When power fails, a 4 mm pin drops beside a robot's motor shaft and must catch something on it. Design that catch. z = 0 is the plate under it, r is measured from the shaft's axis.

The pin's axis is at r = 34. The catch is clamped between two friction linings, bore 28.4 and 42 mm across, whose faces meet it at z = 1 and z = 3. A spring presses them with about 410 N, friction 0.35. It must slip on the 28 mm shaft at roughly 5 Nm. The pin's aluminium guide begins at z = 3.5 above and r = 36.5 outside.

The motor runs at up to 2,020 rev/min when the pin falls, and the blow must not damage the guide. A joint at rest, geared down 101 times, may sink by 1° at most before it is caught. Dry, inside a closed housing. Quantity: 6,000 a year.

With four arms the shaft turns at most 90° before one meets the pin, which is 90 / 101 = 0.9° at the joint. Three arms would allow 1.2°.

The blow comes from the catch's own inertia, so it is light: a 38 mm ring, 2 mm thick, with slim arms 69.4 across the tips. They reach 0.7 mm past the pin's axis and stay 1.8 mm inside the guide's foot. Each arm tapers by 10° a side to 2.5 mm at the tip, so the bending stress is nearly even from r = 24 to 30, where the arm springs most; its wide root sees less than half of that. I estimate a blow of 1.2 kN, still to be tested. That means about 930 MPa in the arm, so the material is hard 301 spring strip, laser cut, which keeps its temper. A 15 mm radius leads each arm into the ring.

The bore of 28.2 mm turns freely on the shaft. The linings grip the ring and the arms' roots out to r = 21, at a mean radius of 17.3 mm, which gives 410 × 0.35 × 2 × 0.0173 = 5.0 Nm.

CAD program (build123d, mm):

```python
"""Large brake star, drawn from its lower face: z = 0 here is z = 1 in the brief. A light ring with long tapered arms. They spring when the dropped pin stops the star at full speed, and so spare the bore of the pin's guide."""

from collections import namedtuple
from math import ceil, pi, radians, tan
from types import SimpleNamespace
from build123d import *

SHOULDER_OFFSET = 176
FLANK, TEETH = 30, 36  # face teeth and V-clamp of every seam
BAND_WALL = 1.5
SEAM_PLAY = 1
RATIO, EFFICIENCY = 100, 0.8
BEARING_WIDTH = 7
SEAL_WIDTH = 4
SPRING_HEIGHT = 1
PILOT = 1.5
LIP = 1
REAR_LIP = 1.5  # the rear plate's lip holds the wave washer clear of the turning thrust washer
SEAL_BOSS = 1
TUBE_HUB = SimpleNamespace(wall=5, length=5, screw=2.6, flat=0.4, flat_l=4.5, angles=(0, 90))  # on the output flange, past the teeth's pitch plane
TUBE_BEARING = SimpleNamespace(w=4, depth=10, end_play=0.5, fit=0.005, relief=0.1)  # 67 series, below the encoder hub's set screw in the motor shaft
STAR_ARMS, STAR_OVERLAP, THRUST_WASHER, KEY_FLAT = 4, 0.7, 1, 0.6
STAR_ARM = SimpleNamespace(tip=2.5, flank=10, blend=15, corner=0.5)  # width at the tip, taper of each flank, radius into the ring and at the tip
LINING = 0.85
BRAKE_SHIM = 0.5
PIN = SimpleNamespace(d=4, plunger=6, tail=2, pole=11, gap=0.5, play=0.03)
RING_HEIGHT = 1.5
READ_GAP = 1.4
HUB_FLOOR = 4.2
BOARD = 1.6
WIRE_PLATE = 1.5
Disc = namedtuple("Disc", "d bore t free fitted newtons")  # thin disc spring, fitted at half its travel or less
Circlip = namedtuple("Circlip", "groove t width")  # DIN 471
Bearing = namedtuple("Bearing", "name bore d")


class Size(SimpleNamespace):
    """One size of joint. z runs along its axis from the side port's centre toward the cap, x out of the port."""

    def __init__(self, **given):
        super().__init__(**given)
        s = self
        s.seam_r, s.half_gap = s.r - 1, s.clamp_w / 2 + SEAM_PLAY
        s.clamp_r, s.neck_r = s.seam_r - BAND_WALL, s.rim_r - s.vee
        s.rim_root, s.head_room = s.rim_t + s.vee * tan(radians(FLANK)), s.screw - s.floor + 0.5
        s.mouth, s.gear_face = s.half_gap - s.out, s.flange_t - s.out
        s.gear_back = s.gear_face + s.gear_l
        s.ring_face, s.ledge = s.gear_back - s.ring_l, s.gear_back + s.plate_t
        s.bulkhead = s.ledge + 3 * s.screw + 3
        s.cam_face, s.seal_floor = s.gear_face + 2, s.gear_face + SEAL_BOSS - SEAL_WIDTH
        s.shaft_start, s.tube_start = s.seal_floor + 0.8, -s.out - TUBE_HUB.length
        s.cam_back = s.cam_face + s.cam_l + 2 * s.set_screw
        s.front_bearing = s.gear_back + LIP + SEAL_WIDTH + 0.5
        s.stack_from = s.front_bearing + BEARING_WIDTH + 2.5
        s.stack_to = s.stack_from + s.stack
        s.deck = s.stack_to + s.turns + PILOT + 1
        s.plate_top = s.deck + s.rear_t
        s.rear_bearing = s.plate_top - REAR_LIP - SPRING_HEIGHT - BEARING_WIDTH
        s.star_z = s.plate_top + 1
        s.washer_z, s.spring_z = s.star_z - LINING - THRUST_WASHER, s.star_z + s.star_t + LINING + THRUST_WASHER
        s.shim_z = s.spring_z + s.disc.fitted
        s.circlip_z = s.shim_z + BRAKE_SHIM
        s.hub_z = s.circlip_z + s.circlip.t
        s.shaft_end = s.hub_z + HUB_FLOOR
        s.tube_bearing_z, s.lead_r = s.shaft_end - TUBE_BEARING.depth, s.stator_d / 2 - 4.5
        s.board_z = s.plate_top + s.board_lift
        s.ring_z = s.board_z - READ_GAP - RING_HEIGHT
        s.wire_plate_z = s.board_z + BOARD + s.plate_lift
        s.post_top = s.wire_plate_z + WIRE_PLATE + s.cap_lift
        s.sleeve_r, s.board_r = s.stator_d / 2 + s.wall, s.r - s.wall - 2
        s.bearing_d, s.rotor_seat = s.shaft_d + 12, s.shaft_d + 3.5
        s.tube_seat, s.washer_d, s.key_flat, s.stroke = s.tube_d - s.tube_wall + 1, s.bearing_d - 5, s.star_seat / 2 - KEY_FLAT, s.star_t + PIN.gap
        s.index_gap = ceil(pi * s.rim_r / TEETH + 2 * (s.tip + 0.1) / tan(radians(FLANK)))
        s.dowel = (s.screw, 2 * s.screw + 2)
        s.rated = round(s.amps * s.nm_per_amp * (RATIO + 1) * EFFICIENCY)


LARGE = Size(
    name="Large", r=75.5, wall=4, blend=5, out=87, port=SHOULDER_OFFSET - 87,
    top=87, rim_high=76, rim_low=45, cap_wall=2.5, cap_edge=6,
    clamp_w=11, rim_r=62, vee=3, rim_t=2.5, bore_r=55, throat_r=50, haunch=12, tip=0.8, floor=2, flange_t=9, clamp_screw_r=67.5, clamp_seat=10,
    gear="32", gear_peak=433, gear_stop=841, gear_d=142, gear_l=42, ring_l=21, spline_d=110, flex_d=82, cam_l=14, ring_circle=132, spline_circle=100,
    screw=5, screws=12, gear_screw_l=35, flange_screw_l=16, clamp_screw_l=16, set_screw=5,
    stator_d=115, rotor_d=74, stack=35, turns=7, shaft_d=35, bearing="6807", preload=250, tube_d=20, tube_wall=4, board_bore=16, plate_t=5, rear_t=5,
    nose_d=28, nose_seal_d=35, cam_seat=30, track_d=32, seal_d=42, tube_bearing=Bearing("6703", 17, 23),
    star_seat=28, star_ring=38, star_t=2, disc=Disc(42, 28.5, 0.8, 1.8, 1.3, 410), shim_d=40, circlip=Circlip(26.6, 1.5, 3.2), pin_r=34, pin_angle=240,
    post_r=63, posts=6, post_screw=4, post_stud=12, board_lift=17, plate_lift=12, cap_lift=18,
    grommet=4.6, amps=15, nm_per_amp=0.23, peak=330, speed=120, gauge=16, clip_y=-21, tails={"motor": 80, "brake": 26, "port": (44, 30), "shaft": (75, 75)},
    plugs={"motor": (55, 11), "port power": (52, -12), "port bus": (47, -24), "shaft power": (37, 43), "shaft bus": (22, 51), "brake": (-37, -34)},
    grams={"Bearing outer ring": 800, "Bearing inner ring": 560, "Circular spline": 620, "Flexspline": 230, "Wave generator": 390, "Stator": 1050, "Rotor": 420})
s = LARGE

seat, tip, half = s.star_seat / 2, s.pin_r + STAR_OVERLAP, STAR_ARM.tip / 2
root = half + (tip - seat) * tan(radians(STAR_ARM.flank))
with BuildPart() as star:
    with BuildSketch() as blank:
        Circle(s.star_ring / 2)
        with PolarLocations(0, STAR_ARMS):
            Polygon((seat, -root), (tip, -half), (tip, half), (seat, root), align=None)
        fillet(blank.vertices().sort_by_distance((0, 0))[:2 * STAR_ARMS], STAR_ARM.blend)
        fillet(blank.vertices().sort_by_distance((0, 0))[-2 * STAR_ARMS:], STAR_ARM.corner)
        Circle(seat + 0.1, mode=Mode.SUBTRACT)
    extrude(amount=s.star_t)

result = star.part
```
